A servo motor's front bearing must not creep or shift when its aluminium flange warms. This part presses the bearing's outer ring forward against a lip, with at least 1.4 kN.

Take the bearing's rear face as z = 0, z rearward. The outer ring is 35 mm across and the inner ring 21.4. The inner ring turns, as does a 19 mm shaft collar behind it; touch neither. The flange's boss round the bearing ends at z = −0.2 and has four M2.5 threads at radius 20.5, at 45° + 90°k, tightened to 0.3 Nm. The recess round it all is 50.6 across.

Potting resin begins at z = 2.7, so part and screw heads together must stay below that. It runs at up to about 100 °C inside the closed motor. Quantity: 50,000 a year.

With 2.7 mm of depth for plate and screws, the plate has to be thin and stiff. I choose 2 mm S355, because aluminium of that thickness would bend about three times as far. A flat ring with holes comes straight from a progressive die; zinc plating protects the cut edges.

The outside is 50, which leaves 0.3 a side in the recess. The 30.5 bore lets the plate cover the outer ring's face, well clear of the inner ring and the collar.

Each screw gives about 300 / (0.2 × 2.5) = 600 N, so four give 2.4 kN against the 1.4 kN asked. The bearing stands 0.2 proud of the boss, so at nominal sizes this force goes into the ring.

The four 3 mm holes are countersunk to 5.6, which is 1.3 deep. The heads end flush, and 0.7 mm stays free before the resin.

CAD program (OpenSCAD, mm):

```openscad
// Clamp plate.

$fn = 96;

CLAMP_D = 50;
CLAMP_BORE = 30.5;
CLAMP_T = 2;
CLAMP_SCREW_R = 20.5;
CLAMP_HOLE = 3;
CLAMP_SINK = 5.6;

eps = 0.01;

// Through hole with a 90 degree countersink, its top face at z = CLAMP_T
module countersink_hole() {
    sink_depth = (CLAMP_SINK - CLAMP_HOLE) / 2;
    rotate_extrude()
        polygon([
            [0, -eps],
            [CLAMP_HOLE / 2, -eps],
            [CLAMP_HOLE / 2, CLAMP_T - sink_depth],
            [CLAMP_SINK / 2 + eps, CLAMP_T + eps],
            [0, CLAMP_T + eps]
        ]);
}

difference() {
    linear_extrude(CLAMP_T)
        difference() {
            circle(d = CLAMP_D, $fn = 192);
            circle(d = CLAMP_BORE, $fn = 192);
        }
    for (angle = [45 : 90 : 315])
        rotate([0, 0, angle])
            translate([CLAMP_SCREW_R, 0, 0])
                countersink_hole();
}
```
